We need a cup for the rear end of a dross duct on a soldering machine. Air and bits of solder arrive together: the air has to get out, away from the bench, and the solder has to stay in. The operator empties the cup every shift without tools, drawing it off to the rear.

The duct is a level stainless tube, 32 outside and slightly oval. It stands 12 out of the back of a plate. The air comes from a 1.8 hole at 0.4 MPa and flies slightly upward.

Measured from the tube's axis, a 9 mm air fitting runs alongside with its axis 25 to the left and 3 up. A finger tab ends 28 below. One cup per machine, 400 machines a year.

It is a round pot that slips over the tube, so I turn it from 6061 bar and anodise it. The bore is 33, which leaves 1 mm for an oval tube. It slides 10 mm over the end and is clamped 2 mm short of the plate, leaving 23 mm of depth to collect solder.

An M3 thumb screw on top presses the tube onto the bore's floor and takes up the play. Its thread needs metal, so the rim is 38 across with a 2.5 wall. Behind it the wall drops to 1.5. The rim still clears the air fitting by about 1.5.

Six 7 mm vents are drilled in the upper side, beyond the tube's end. They open 231 mm² against a jet hole of 2.5 mm², so no pressure builds up. The air turns upward through them while the heavier solder flies on to the 3 mm floor.

CAD program (OpenSCAD, mm):

```openscad
/*
Dross cup.

The origin is the middle of the open mouth, 0.5 above the tube's axis. Z runs to the machine's rear, X to its right, and -Y is up:
FRONT in this program is the machine's up, and REAR its down.
*/

$fn = 96;
eps = 0.01;

ELBOW_D = 32;
ELBOW_PLAY = 1;  // for the tube's tolerance and ovality; the thumb screw presses the tube onto the low side of the bore
ELBOW_SEAT = ELBOW_D + ELBOW_PLAY;
CUP_SEAT = 10;
CUP_D = 38;
CUP_WALL = 1.5;
CUP_L = 36;
CUP_FLOOR = 3;
CUP_OUTLINE = [
    [CUP_D - 1, 0],
    [CUP_D, 0.5],
    [CUP_D, CUP_SEAT],
    [ELBOW_SEAT + 2 * CUP_WALL, CUP_SEAT + 1],
    [ELBOW_SEAT + 2 * CUP_WALL, CUP_L - 1],
    [ELBOW_SEAT + 1, CUP_L]
];
CUP_INSIDE = [
    [ELBOW_SEAT + 1, -eps],
    [ELBOW_SEAT + 1, 0],
    [ELBOW_SEAT, 0.5],
    [ELBOW_SEAT, CUP_L - CUP_FLOOR]
];
CUP_VENT_D = 7;
CUP_VENT_ZS = [16, 25];
CUP_VENT_WAYS = [-40, 0, 40];  // the air leaves upward; the dross flies on
CUP_SCREW_D = 3;  // M3 thread
CUP_SCREW_DEPTH = 4;

// Revolves [diameter, distance] points about Z.
module spin(outline) {
    rotate_extrude()
        polygon(concat(
            [[0, outline[0][1]]],
            [for (p = outline) [p[0] / 2, p[1]]],
            [[0, outline[len(outline) - 1][1]]]
        ));
}

// A hole through the upper wall, from radius r towards the axis, turned about Z.
module bore(d, r, z, depth, turn = 0) {
    rotate([0, 0, turn])
        translate([0, -r - eps, z])
            rotate([-90, 0, 0])
                cylinder(d = d, h = depth + eps);
}

difference() {
    spin(CUP_OUTLINE);
    spin(CUP_INSIDE);

    bore(CUP_SCREW_D, CUP_D / 2, CUP_SEAT / 2, CUP_SCREW_DEPTH);

    for (way = CUP_VENT_WAYS, z = CUP_VENT_ZS)
        bore(CUP_VENT_D, ELBOW_SEAT / 2 + CUP_WALL, z, 2 * CUP_WALL, way);
}
```
